Please design the side piece that holds a small sloping deck above a toy robot's base plate. Two identical ones are used per robot, 600 a year, and children fit them without tools.

Measure y rearward from the caster and z up from the plate's top. The plate is 3 mm thick, with slots 9 x 3 mm at y 60 and 96. The deck is 3 mm thick, its middle at y 97, z 44.4, falling 13° to the rear; it has two tabs 8 mm long, 12 mm either side of the middle.

Two things cross the upright's plane: a motor clamp's foot, y 75.5 to 92.5 and 8 mm high, and a 5.4 mm motor shaft at y 99, z 11.2. Both come in from the side 6 mm high, then drop. A battery box stands behind y 111, up to z 6.5; the top of a rib in front of it slopes from z 2.7 there down to z -3 at y 104.4. The deck carries 100 g. It must not lift off when the robot, some 600 g, is picked up by it.

Everything that this piece meets lies in one plane, so a flat 3 mm MDF plate cut by laser does the whole job.

The feet are 0.05 mm longer than their slots and have a short lead-in. Friction alone shouldn't carry a robot that is picked up by its deck, so each foot passes through the plate and has a neck 2 mm long and 0.7 mm deep behind its head, where a rubber band hooks on.

One window, open at the bottom, passes both clamp and shaft. It is 17 mm high over the clamp's foot, which needs 14 during fitting, and 23 mm over the shaft, which needs 19.9. The rear edge slopes up from y 103 to 115, and so passes above the battery box.

The deck's slots are turned by 13° and leave 2.6 mm of material above them. The deck's 100 g put half a newton on each upright. A robot picked up by its deck puts 3 N there, or 1.5 N on the strip above each slot, which is under 1 MPa.

The push that seats a foot decides. Its 35 N bend the heel over the rear foot, 6.1 mm deep at its thinnest, with a lever of 8.3 mm: 290 N mm, or some 17 MPa with the direct load. MDF breaks at about 30 MPa, so the heel holds.

The model, in FreeCAD:

```python
"""Rack upright. x runs to the rear from the caster, y up from the floor, with the base plate's top at y 21.3; the window passes the clamp's foot and the motor's spare shaft."""

import math
import FreeCAD as App
import Part
from FreeCAD import Vector

LEFT, RIGHT = 1, -1
SIDES = (LEFT, RIGHT)
SHEET = 3                 # set to the batch of MDF before cutting
GRID = 12
CROSS = 9                 # length of the base plate's slots
GRIP = 0.05               # a tab is so much longer than its slot, with the kerf set on a test piece: some 35 N seat it
TAB_LEAD, TAB_EASE = 0.6, 0.3     # a tab's lead-in, along and across
TAB = 8                   # length of the slots for the deck's tabs
TAB_OUT = 3.8             # a banded tab stands so far out of the sheet that it passes
NECK, NECK_DEPTH = 2, 1   # the notch that a band lies in; its depth counts from the tab's full width
WHEEL_D = 65
AXLE_Y, AXLE_Z = 99, WHEEL_D / 2
GEARBOX_H = 22.4
BASE_TOP = AXLE_Z - GEARBOX_H / 2
RACK_FEET = (5 * GRID, 8 * GRID)
DECK_Y = 97
DECK_Z = 65.7
DECK_TILT = 13
UPRIGHT_FRONT, UPRIGHT_HEEL, UPRIGHT_REAR, UPRIGHT_TOP = 54, 103, 115, 37
WINDOW_FRONT, WINDOW_REAR, CLAMP_ROOM, SHAFT_ROOM = 72.5, 93, 17, 23


def outline(*corners):
    """A closed outline through (x, y) or (x, y, corner radius)."""
    points = [Vector(c[0], c[1], 0) for c in corners]
    path = []
    for i, (x, y, *radius) in enumerate(corners):
        p = points[i]
        if radius:
            r = radius[0]
            a = (points[i - 1] - p).normalize()
            b = (points[(i + 1) % len(points)] - p).normalize()
            half = a.getAngle(b) / 2
            reach = r / math.tan(half)
            middle = p + (a + b).normalize() * (r / math.sin(half) - r)
            path.append((p + a * reach, middle, p + b * reach))
        else:
            path.append((p,))
    edges = []
    for corner, following in zip(path, path[1:] + path[:1]):
        if len(corner) == 3:
            edges.append(Part.Arc(*corner).toShape())
        edges.append(Part.LineSegment(corner[-1], following[0]).toShape())
    return Part.Face(Part.Wire(edges))


def banded_tab(width=TAB):
    """A tab along +x from x = 0 that passes one sheet and has a neck for a rubber band. Its head goes through freely, and a lead-in follows."""
    half, end = (width + GRIP) / 2, SHEET + TAB_OUT
    head, waist = half - TAB_EASE, half - NECK_DEPTH
    side = [(0, half), (SHEET - TAB_LEAD, half), (SHEET, head), (SHEET, waist), (SHEET + NECK, waist), (SHEET + NECK, head), (end, head, 0.6)]
    return outline(*side, *((x, -y, *r) for x, y, *r in reversed(side)))


def on_deck(along, up):
    """A place (y, z) measured on the sloping deck from its middle."""
    c, s = math.cos(math.radians(DECK_TILT)), math.sin(math.radians(DECK_TILT))
    return DECK_Y + along * c + up * s, DECK_Z - along * s + up * c


t, top = BASE_TOP, SHEET / 2 + 2.6
shape = outline(
    (UPRIGHT_FRONT, t), (UPRIGHT_FRONT, t + GRID, 4), (UPRIGHT_FRONT + 22, t + 35, 6),
    *((*on_deck(s * UPRIGHT_TOP / 2, top), 1.5) for s in (-1, 1)),
    (UPRIGHT_REAR, t + GRID, 4), (UPRIGHT_HEEL, t), (WINDOW_REAR, t), (WINDOW_REAR, t + 5, 1),
    (AXLE_Y + 4, t + 7.5, 3), (AXLE_Y + 4, t + SHAFT_ROOM, 4), (AXLE_Y - 4, t + SHAFT_ROOM, 4),
    (AXLE_Y - 10, t + CLAMP_ROOM, 3), (WINDOW_FRONT, t + CLAMP_ROOM, 3), (WINDOW_FRONT, t))
part = shape.extrude(Vector(0, 0, SHEET))

for y in RACK_FEET:  # banded under the base plate
    tab = banded_tab(CROSS).extrude(Vector(0, 0, SHEET))
    tab.Placement = App.Placement(Vector(y, t, 0), App.Rotation(Vector(0, 0, 1), -90))
    part = part.fuse(tab)

for s in SIDES:
    slot = Part.makeBox(TAB, SHEET, SHEET, Vector(-TAB / 2, -SHEET / 2, 0))
    slot.rotate(Vector(0, 0, 0), Vector(0, 0, 1), -DECK_TILT)
    slot.translate(Vector(*on_deck(s * GRID, 0), 0))
    part = part.cut(slot)

result = part.removeSplitter()
Part.show(result)
```
